- Front bearing of a small steel worm in an aluminium gear case; it also stops the worm from moving forward.
- Datum: the worm's middle, distances forward along its axis.
- The worm is 8.2 mm across and ends at 3.75. From there a 4.47 mm journal runs on to 8.5.
- The case's bore is 9 mm and open at its front face, at 8.5. The worm is put in through it, before this part.
- A slot for the worm wheel, 4.7 mm wide, runs the whole length of the case and opens the bore on the wheel's side.
- A bracket covers the front, with a recess 10.4 mm wide and 0.9 mm deep.
- The worm wheel turns across the case: radius 9.63 mm, its axis 12.53 mm from the worm's and level with the worm's middle.
- 1,850 rpm in grease. The worm pushes forward with up to 220 N, at rest.
- 500 a year.

The wheel dips into the space where a plain 9 mm sleeve would go. At 3.8 mm from the middle, its rim is √(9.63² − 3.8²) = 8.85 mm high, only 3.7 mm from the worm's axis. A sleeve of 4.5 mm radius would hit it.

So the bush has a nose of 6.4 mm diameter from 3.79 to 6, which clears the wheel by about 0.5 mm. From 6 on there is room for the full 8.98 mm seat, 2.5 mm long and bonded in the case. The wheel's slot takes 4.9 mm of the seat's 28.2 mm circumference, so at 220 N the bond sees 220 / ((28.2 − 4.9) × 2.5) ≈ 3.8 MPa, which a retaining compound holds.

A flange, 9.8 mm across and 0.7 mm thick, sets the depth against the case's face and fits the bracket's recess. The nose then stands 0.04 mm from the worm, so the worm turns freely.

Phosphor bronze suits a greased steel journal at 0.44 m/s. The 4.5 mm bore leaves 0.03 mm running play.

The model, in CadQuery:

```python
"""Worm bush. The origin is the worm's middle and z runs backward, so distances forward are negative here."""

import cadquery as cq

WORM_HALF = 3.75
WORM_JOURNAL = 4.5
CASE_Y = (-8.5, 6)
CASE_BORE = 9

WORM_ROOM = WORM_HALF + 0.04
BONDED_D = CASE_BORE - 0.02
WORM_BUSH_PROFILE = [(6.4, -WORM_ROOM), (6.4, -6), (BONDED_D, -6), (BONDED_D, CASE_Y[0]), (9.8, CASE_Y[0]), (9.8, CASE_Y[0] - 0.7)]
profile = WORM_BUSH_PROFILE
inside = WORM_JOURNAL

# (diameter, z), closed along the bore
section = [(inside, profile[0][1]), *profile, (inside, profile[-1][1])]

result = (
    cq.Workplane("XZ")
    .polyline([(d / 2, z) for d, z in section])
    .close()
    .revolve(360, (0, 0, 0), (0, 1, 0))
)
```
